- Releases a push-in fire hose by hand: slid toward the hose, it lifts the hose coupling's sprung pawls over the nose of the male spigot.
- Datum: the face of the barrel behind the spigot. The barrel is 80 mm across.
- The spigot's neck is 64 mm across and 39 mm long. Its nose, 68.7 mm across, begins there and stops the ring.
- Stroke wanted: 12 mm.
- Moved by a gloved hand, with perhaps 150 N.
- Wet and gritty. The spigot sits on the robot's inlet, and even at its lowest the ring is about 0.3 m above level ground; only the hose drags.
- Two per robot, 200 a year.

Lifting the pawls over the nose sets the main diameter. The sleeve is 69.7 mm across, 0.5 mm higher all round than the 68.7 mm nose, so pawls that ride up on it pass the nose freely. Its length is the neck's 39 mm less the 12 mm stroke: 27 mm.

For the glove there is a flange at the barrel's end, 92 mm across and 3.5 mm thick. It stands 6 mm above the barrel all round, enough for fingers to push from behind.

The bore is 64.3 mm. That play of 0.3 mm on the neck lets the ring slide with some grit in it, and leaves a wall of 2.7 mm.

Being round throughout, it is turned from 6061-T6 tube. A 1.5 mm radius joins sleeve and flange, most edges are chamfered, and the surface is anodised.

CAD program (build123d, mm):

```python
"""Push ring."""

import math
from functools import cache
from build123d import *

HOSE_THREAD = 64
SPIGOT_NOSE = 68.7


def sin(a):
    return math.sin(math.radians(a))


def tan(a):
    return math.tan(math.radians(a))


def path(points, close=True):
    """Edges through (x, y). A third number chamfers that corner, or rounds it if negative; ("arc", x, y) is the middle of an arc."""
    spots = [Vector(*p[1:]) if p[0] == "arc" else Vector(*p[:2]) for p in points]
    run = []
    for k, (p, here) in enumerate(zip(points, spots)):
        if p[0] == "arc" or len(p) == 2:
            run.append((here, p[0] == "arc"))
            continue
        back, ahead = (spots[k - 1] - here).normalized(), (spots[(k + 1) % len(spots)] - here).normalized()
        half = back.get_angle(ahead) / 2
        leg = p[2] if p[2] > 0 else -p[2] / tan(half)
        middle = [(here - (back + ahead).normalized() * p[2] * (1 / sin(half) - 1), True)] if p[2] < 0 else []
        run += [(here + back * leg, False), *middle, (here + ahead * leg, False)]
    run += run[:close]
    edges = []
    for k, (here, on_arc) in enumerate(run[:-1]):
        if on_arc:
            edges.append(Edge.make_three_point_arc(run[k - 1][0], here, run[k + 1][0]))
        elif not run[k + 1][1] and (run[k + 1][0] - here).length > 1e-6:
            edges.append(Edge.make_line(here, run[k + 1][0]))
    return Wire(edges)


def outline(points):
    face = Face(path(points))
    return face if face.normal_at().Z > 0 else -face


def turn(points, at=Location(), mode=Mode.ADD):
    """Revolves a half section (r, z) about the z axis of at."""
    revolve(at * (Plane.XZ * outline(points)), Axis.Z.located(at), mode=mode)


PUSH_RING_L = 27


@cache
def make_push_ring():
    with BuildPart() as ring:
        turn([(HOSE_THREAD / 2 + 0.15, 0, 0.5), (46, 0, 0.8), (46, 3.5, 0.8), (SPIGOT_NOSE / 2 + 0.5, 3.5, -1.5), (SPIGOT_NOSE / 2 + 0.5, PUSH_RING_L, 0.5), (HOSE_THREAD / 2 + 0.15, PUSH_RING_L)])
    return ring.part


result = make_push_ring()
```
